Beside a stacker's mast, cables climb from the body to the head, and a moving rail slides close behind a fixed one. A cover must hide the cables, keep fingers from the gap and carry a signal lamp. Sideways sizes run inward from the fixed rail's outer face; heights are above the body's shoulder.

- Fixed rail: front flange 0 to 51 inward, 114 deep front to rear, with M5 threads 38 inward at heights 146, 638 and 791.
- Moving rail: its front is 6 behind the fixed rail's, from 56 to 107 inward.
- A welded cross tie meets the flange from 23 inward, at heights 684 to 716.
- The mast head starts at 858.
- Cables up to 5 thick run outside the rail. The body's side is 17 outside it.
- Lamp: centre at height 438, 68 behind the rail's front; M4 screws 340 apart; lead boss 13.

300 a year.

An L of 1.9 mm DC01 can do all three jobs with a single bend, so it suits laser and press brake. Powder coat finishes it.

The front leg lies flat on the fixed rail and takes three M5 screws. It runs on to 90 inward, across the 5 mm gap and 34 over the moving rail, so fingers can't get in from the front. The moving rail passes 6 behind it.

The side leg stands flush with the body, 17 out from the rail. Inside it 15 mm remain for the cables. It ends level with the rail's rear.

A notch from the inner edge clears the cross tie by 8 above and below, and by 12 at its end, for the welds. At that height all the way, it would let fingers in: slots 8 high would lie open over the gap, and the moving rail passes only 8 behind the cover's face, where ISO 13857 asks for 20. So from 54 inward, 3 clear of the welds' ends, the notch narrows to 3 above and below the tie; for slots of up to 4, the standard asks for only 2. The lamp sits on pressed-in M4 nuts, since nobody can reach behind the sheet; a 14 hole passes its lead. The cover is 853 tall and stops 2 short of the head.

The part in build123d (millimetres):

```python
"""Mast cover right.

x runs out from the truck's middle, with the fixed rail's outer face at 373; y runs to the rear, with the rail's front at -218;
z runs up from the floor, with the body's shoulder at 1000.
"""

from build123d import *

GAUGE_14 = 1.9
PLATE_32 = 31.75
CLEAR = {3: 3.4, 4: 4.5, 5: 5.5, 6: 6.6, 8: 9, 10: 11, 12: 13.5}  # ISO 273 medium
CLINCH = {4: (5.4, 7.9), 5: (6.4, 8.7)}  # self-clinching nuts: hole and body
UP = (0, 0, 1)
FORE = (0, -1, 0)
AFT = (0, 1, 0)
RIGHT = (1, 0, 0)
SIDE_X = 390
BULKHEAD_SHOULDER = 1000
RAIL_W = 114.3
OUTER_FRONT = -218
OUTER_REAR = OUTER_FRONT + RAIL_W
HEAD_Z0 = 1858
TIE_Z = 1700
TIE_X = 350
TIE_WELD_X = 319  # 3 past the inner ends of the tie's welds
TIE_Z0, TIE_Z1 = TIE_Z - PLATE_32 / 2, TIE_Z + PLATE_32 / 2
MAST_COVER_Z0, MAST_COVER_X = BULKHEAD_SHOULDER + 3, 283
MAST_SCREW_X, MAST_SCREW_Z = 335, (1146, 1638, 1791)
LAMP_Y = -150
LAMP_Z = 1438
LAMP_SCREWS = (-170, 170)


def outline(points):
    """A closed sketch; a point's third number is its corner radius."""
    if sum(a[0] * b[1] - b[0] * a[1] for a, b in zip(points, points[1:] + points[:1])) < 0:
        points = points[::-1]
    with BuildSketch() as shape:
        Polygon(*[p[:2] for p in points], align=None)
        for x, y, radius in (p for p in points if len(p) == 3 and p[2]):
            fillet(shape.vertices().sort_by_distance((x, y, 0))[0], radius)
    return shape.sketch


def inset(path, depth):
    """The path moved to its left, by one depth or one for each leg."""
    depths = depth if isinstance(depth, (list, tuple)) else [depth] * (len(path) - 1)
    ways = [(Vector(*b[:2]) - Vector(*a[:2])).normalized() for a, b in zip(path, path[1:])]
    normals = [Vector(-w.Y, w.X) for w in ways]
    moved = [Vector(*path[0][:2]) + normals[0] * depths[0]]
    for point, m, n, d, e in zip(path[1:], normals, normals[1:], depths, depths[1:]):
        turn = m.X * n.Y - m.Y * n.X
        step = Vector(d * n.Y - e * m.Y, e * m.X - d * n.X) / turn if abs(turn) > 1e-9 else m * d
        moved.append(Vector(*point[:2]) + step)
    moved.append(Vector(*path[-1][:2]) + normals[-1] * depths[-1])
    return [(p.X, p.Y) for p in moved]


def strip(path, thickness, radius):
    """The section of a bent sheet. The path is its outside and turns left; radius: inside, one or one for each bend."""
    radii = [0, *(radius if isinstance(radius, (list, tuple)) else [radius] * (len(path) - 2)), 0]
    outside = [(*p[:2], r and r + thickness) for p, r in zip(path, radii)]
    inside = [(*p, r) for p, r in zip(inset(path, thickness), radii)]
    return outline(outside + inside[::-1])


def seat(x, y, z, way=UP):
    """A place whose z axis points along way."""
    return Location(Plane((x, y, z), x_dir=AFT if abs(way[0]) == 1 else UP if way[0] else RIGHT, z_dir=way))


def rod(diameter, z0, z1, places=((0, 0),), mode=Mode.ADD):
    with Locations(*places):
        with Locations((0, 0, (z0 + z1) / 2)):
            Cylinder(diameter / 2, abs(z1 - z0), mode=mode)


def block(x0, x1, y0, y1, z0, z1, mode=Mode.ADD):
    with Locations(((x0 + x1) / 2, (y0 + y1) / 2, (z0 + z1) / 2)):
        Box(abs(x1 - x0), abs(y1 - y0), abs(z1 - z0), mode=mode)


def pierce(diameter, places, depth):
    """Holes through one wall, from places on its outside."""
    rod(diameter, -depth - 0.5, 0.5, places, Mode.SUBTRACT)


front = OUTER_FRONT - GAUGE_14
with BuildPart() as cover:
    path = [(MAST_COVER_X, front), (SIDE_X, front), (SIDE_X, OUTER_REAR)]
    extrude(Plane.XY.offset(MAST_COVER_Z0) * strip(path, GAUGE_14, 3), HEAD_Z0 - 2 - MAST_COVER_Z0)
    pierce(CLEAR[5], [seat(MAST_SCREW_X, front, z, FORE) for z in MAST_SCREW_Z], GAUGE_14)
    block(TIE_WELD_X, TIE_X + 12, front - 1, OUTER_FRONT + 1, TIE_Z0 - 8, TIE_Z1 + 8, Mode.SUBTRACT)  # clears the cross tie's welds
    block(0, TIE_X, front - 1, OUTER_FRONT + 1, TIE_Z0 - 3, TIE_Z1 + 3, Mode.SUBTRACT)  # past the welds, it keeps fingers out
    pierce(CLINCH[4][0], [seat(SIDE_X, LAMP_Y, LAMP_Z + z, RIGHT) for z in LAMP_SCREWS], GAUGE_14)
    pierce(14, [seat(SIDE_X, LAMP_Y, LAMP_Z, RIGHT)], GAUGE_14)

result = cover.part
```
